A small tracked robot carries all the wheels of one side on this part, which hangs from the 2 mm wall of its body. We need 400 a year. Measure from the drive axle, y forward and z up. M6 bolts hold it to the wall at y −30, 85, 200, 315 and 430, z 58; a rail on the wall begins at z 75. The gearbox has a 32 mm boss on the drive axle and four M5 threads on a 52 mm circle, at 45 degrees. Four 10 mm wheel axles sit at y 95, 155, 245 and 305, z −11.4. The front axle, also 10 mm, sits at y 400, z 0, and must slide 22 back and 5 forward. Its tensioner takes two M5 screws at y 356, z ±9. M6 cross ties meet it at y 200, z −16 and y 422, z 24. The ground is at z −50, and the wheels begin 17 mm out from the wall. One side carries 200 N, 51 mm outside the part, and the track pulls the front axle with 300 N. It works wet and outdoors.

Everything that mates with this part is a hole in one plane, so a flat plate does the job. I laser-cut it from 6061-T6, which puts the whole pattern in one setting with no tooling, and powder-coat it with the contact faces masked.

It is 5 mm thick. The side's 200 N at 51 mm bends it with 10.2 N m. Along the row of wall bolts, 514 mm less five 6.6 mm holes leaves 481 mm, so the stress is about 5 MPa. The track's 300 N, also 51 mm outside, bends it between the end axles with 15.3 N m, and that governs: across the 33 mm hole 75 mm of its 108 mm height is left, so the stress is at most about 49 MPa. 6061-T6 yields at about 240 MPa.

The top edge is at z 74, just under the rail, and the foot at z −34, 16 mm clear of the ground. Both ends slope in towards the foot, and the corners have a 5 mm radius.

The fixed axles get 10.3 mm holes. The front axle gets a slot of the same width, with centres from y 378 to 405, which is exactly its travel. A 33 mm hole clears the gearbox boss by 0.5 mm all round.

The part in FreeCAD (millimetres):

```python
"""Side plate, drawn flat: x runs forward and y up, from a point on the ground 113 mm behind the drive axle, which is at (113, 50)."""

import math

import FreeCAD as App
import Part
from FreeCAD import Vector

CLEAR = {3: 3.4, 4: 4.5, 5: 5.5, 6: 6.6, 8: 9}  # clearance holes
BOX_Z0 = 88
DRIVE_Y, TRACK_C, AXLE_Z = 113, 400, 50
IDLER_Y, TRACK_Y = DRIVE_Y + TRACK_C, DRIVE_Y + TRACK_C / 2
ROAD_Y = [TRACK_Y + d for d in (-105, -45, 45, 105)]
TRACK_TIP = 36.4
ROAD_D = 50
ROAD_Z = AXLE_Z - TRACK_TIP + ROAD_D / 2
PLATE_T, PLATE_HALF, PLATE_FOOT, PLATE_Z0, PLATE_Z1, PLATE_BOLT_Z = 5, 257, 222, 16, 124, 108
PLATE_BOLT_Y = [TRACK_Y + 115 * k for k in range(-2, 3)]
TIES = [(TRACK_Y, 34), (IDLER_Y + 22, 74)]
BACK_OFF, TAKE_UP = 22, 5  # backed off, the front axle lets the track slip over its wheels; it is then set to 150 N a strand
BLOCK_Y = IDLER_Y - 44
BLOCK_HOLES = (-9, 9)
B6002 = (15, 32, 9, 20.4)
MOTOR_PCD = 52


def hole(x, y, r):
    return Part.makeCylinder(r, PLATE_T + 2, Vector(x, y, -1))


def slot(x0, x1, y, r):
    """A slot along x, with its end centres at x0 and x1."""
    edges = [
        Part.LineSegment(Vector(x0, y - r, -1), Vector(x1, y - r, -1)),
        Part.Arc(Vector(x1, y - r, -1), Vector(x1 + r, y, -1), Vector(x1, y + r, -1)),
        Part.LineSegment(Vector(x1, y + r, -1), Vector(x0, y + r, -1)),
        Part.Arc(Vector(x0, y + r, -1), Vector(x0 - r, y, -1), Vector(x0, y - r, -1)),
    ]
    wire = Part.Wire([e.toShape() for e in edges])
    return Part.Face(wire).extrude(Vector(0, 0, PLATE_T + 2))


half = [(PLATE_FOOT, PLATE_Z0), (PLATE_HALF, BOX_Z0 - 2), (PLATE_HALF, PLATE_Z1)]
points = [Vector(TRACK_Y + y, z, 0) for y, z in half] + [Vector(TRACK_Y - y, z, 0) for y, z in half[::-1]]
plate = Part.Face(Part.makePolygon(points + points[:1])).extrude(Vector(0, 0, PLATE_T))
plate = plate.makeFillet(5, [e for e in plate.Edges if e.BoundBox.ZLength > PLATE_T / 2])

holes = [hole(y, z, CLEAR[6] / 2) for y, z in [(y, PLATE_BOLT_Z) for y in PLATE_BOLT_Y] + TIES]
holes += [hole(y, ROAD_Z, 5.15) for y in ROAD_Y]
holes.append(slot(IDLER_Y - BACK_OFF, IDLER_Y + TAKE_UP, AXLE_Z, 10.3 / 2))
holes += [hole(BLOCK_Y, AXLE_Z + z, CLEAR[5] / 2) for z in BLOCK_HOLES]
holes.append(hole(DRIVE_Y, AXLE_Z, B6002[1] / 2 + 0.5))
for k in range(4):
    a = math.radians(45 + 90 * k)
    holes.append(hole(DRIVE_Y + MOTOR_PCD / 2 * math.cos(a), AXLE_Z + MOTOR_PCD / 2 * math.sin(a), CLEAR[5] / 2))

result = plate.cut(holes)
Part.show(result)
```
